We need 20,000 rear shields a year for a fan-cooled motor: each closes the frame against dust and water, carries the free bearing and holds the fan cowl. Counted back from the motor's flange seat, the frame ends at 276 mm with a 176 H7 register and three M8 threads at radius 96, at 0, 120 and 240 degrees from the top; a 35 x 72 x 17 bearing starts at 272 and must slide as the shaft warms, pushed forward with 140 N by a wave washer 3 mm high behind it, and a 35 x 52 x 7 lip seal follows. Coil ends reach 285.5 mm at radii 54 to 80, the fan starts at 305, and the cowl, 216.8 mm inside, takes three M5 screws at 290 in line with the bolts; air flows forward between shield and cowl, where a 12 mm finger must not enter, and the bearing load is 350 N sideways.

Nothing here is heavily loaded, so the shape follows the room. It is sand-cast in grey iron, with a web of 6 mm that starts at 290, 4.5 mm behind the coil ends. The hub runs from 270 to 302, partly inside the coils, which shortens the motor.

The bearing seat is 72.02 mm, so the outer ring can slide, and its floor at 292 leaves the washer its 3 mm. Seat and register are turned in one chucking.

Three ears serve bolts and cowl alike. Turned to a radius of 108.1, they centre the cowl with 0.3 mm of play, and a 1.5 mm chamfer leads it on. The radial cowl screw stops at radius 101, just outside the M8 bolt that crosses below it. Between the ears a rim of radius 98 leaves a gap of 10.4 mm, enough for air but not for the finger.

CAD program (build123d, mm):

```python
"""Rear shield."""

from math import cos, radians, sin, sqrt, tan
from build123d import *

DRAFT = tan(radians(1.5))
FLANGE_R = 150
FRAME_X1 = 276
FRAME_R = 94
FIN_R = 108
FIN_T = 4.4  # the frame's cooling fins; the ears here set their own thickness
LUG_W = 20
LUG_ANGLES = (0, 120, 240)
BOLT_R = 96
BOLT_HOLE = 9
REGISTER_R, REGISTER_L, REGISTER_PLAY, SKIRT_R = 88, 4, 0.005, 84.5  # H7/j6
REAR_X = 272
REAR_R = 36
REAR_W = 17
REAR_HUB_R = 44
SEAL_R = 26
SEAL_DEPTH = 7.5
SEAL_STOP_R = 24
SEAL_LEAD = (1.1, 0.4)
WAVE_H = 3
FLOAT_R = REAR_R + 0.01  # the rear outer ring slides as the shaft warms
GUARD_R = 98  # the shield's rim keeps fingers out of the cowl
REAR_HUB_X0 = 270
REAR_HUB_X1 = 302
WEB_X = 290
WEB_T = 6
EAR_X = 298
EAR_R = 108.1
EAR_LEAD = 1.5  # leads the cowl on
COWL_R = 110
COWL_SCREW_X = 290


def clock(r, angle):
    """y and z at an angle from the top."""
    return -r * sin(radians(angle)), r * cos(radians(angle))


BOLTS = [clock(BOLT_R, a) for a in LUG_ANGLES]
COWL_SCREWS = [Rot(a, 0, 0) * Pos(COWL_SCREW_X, 0, COWL_R) for a in LUG_ANGLES]


def outline(*corners):
    """A polygon through (u, v), or (u, v, radius) where the corner is rounded."""
    points = [c[:2] for c in corners]
    clockwise = sum(a[0] * b[1] - b[0] * a[1] for a, b in zip(points, points[1:] + points[:1])) < 0
    with BuildSketch() as shape:
        Polygon(*(points[::-1] if clockwise else points), align=None)
        for u, v, r in (c for c in corners if len(c) == 3):
            fillet(shape.vertices().sort_by_distance((u, v, 0))[0], r)
    return shape.sketch


def across(x):
    return Plane.YZ.offset(x)


def fin(offset, angle=0, thick=FIN_T, tip=None, corner=2, depth=36):
    """Section of a tapered fin or lug that points up, then turned by angle."""
    tip = tip or sqrt(FIN_R**2 - offset**2)
    root = thick / 2 + depth * DRAFT
    return Rot(0, 0, angle) * outline((offset - root, tip - depth), (offset + root, tip - depth),
                                      (offset + thick / 2, tip, corner), (offset - thick / 2, tip, corner))


def seal_seat(face, way):
    """(x, r) from a hub's outer face inward: lead-in, seat and shoulder."""
    (long, wide), floor = SEAL_LEAD, face + way * SEAL_DEPTH
    return [(face, SEAL_R + wide), (face + way * long, SEAL_R), (floor, SEAL_R), (floor, SEAL_STOP_R)]


def ear(angle):
    return across(FRAME_X1) * fin(0, angle, LUG_W + 2, EAR_R + 2.5, 3, 25)


machined = True

back, register, floor = WEB_X + WEB_T, REGISTER_R - REGISTER_PLAY, REAR_X + REAR_W + WAVE_H
with BuildPart() as shield:
    for angle in LUG_ANGLES:  # ears for the bolts and the cowl
        extrude(ear(angle), EAR_X - FRAME_X1 + (0 if machined else 2), taper=2)
    revolve(outline((REAR_HUB_X0, 0), (REAR_HUB_X0, REAR_HUB_R), (WEB_X, REAR_HUB_R + 0.6, 4), (WEB_X, SKIRT_R - 0.6, 4), (FRAME_X1 - REGISTER_L, SKIRT_R),
                    (FRAME_X1 - REGISTER_L, register - 0.5), (FRAME_X1 - REGISTER_L + 0.5, register), (FRAME_X1, register), (FRAME_X1, GUARD_R),
                    (FRAME_X1 + 5, GUARD_R - 0.2, 2), (FRAME_X1 + 9, FRAME_R - 3, 3), (back, FRAME_R - 4, 8),
                    (back, REAR_HUB_R, 3), (REAR_HUB_X1, REAR_HUB_R - 6), (REAR_HUB_X1, 0)), Axis.X)
    if machined:
        revolve(outline((FRAME_X1, EAR_R), (EAR_X - EAR_LEAD, EAR_R), (EAR_X, EAR_R - EAR_LEAD), (EAR_X, FLANGE_R), (FRAME_X1, FLANGE_R)),
                Axis.X, mode=Mode.SUBTRACT)
        revolve(outline((REAR_HUB_X0, 0), (REAR_HUB_X0, FLOAT_R + 0.5), (REAR_HUB_X0 + 0.5, FLOAT_R), (floor, FLOAT_R), (floor, SEAL_STOP_R),
                        *seal_seat(REAR_HUB_X1, -1)[::-1], (REAR_HUB_X1, 0)), Axis.X, mode=Mode.SUBTRACT)
        with Locations(across(EAR_X)), Locations(*BOLTS):
            Hole(BOLT_HOLE / 2)
        with Locations(*COWL_SCREWS):
            Hole(2.5, COWL_R - BOLT_R)

result = shield.part
```
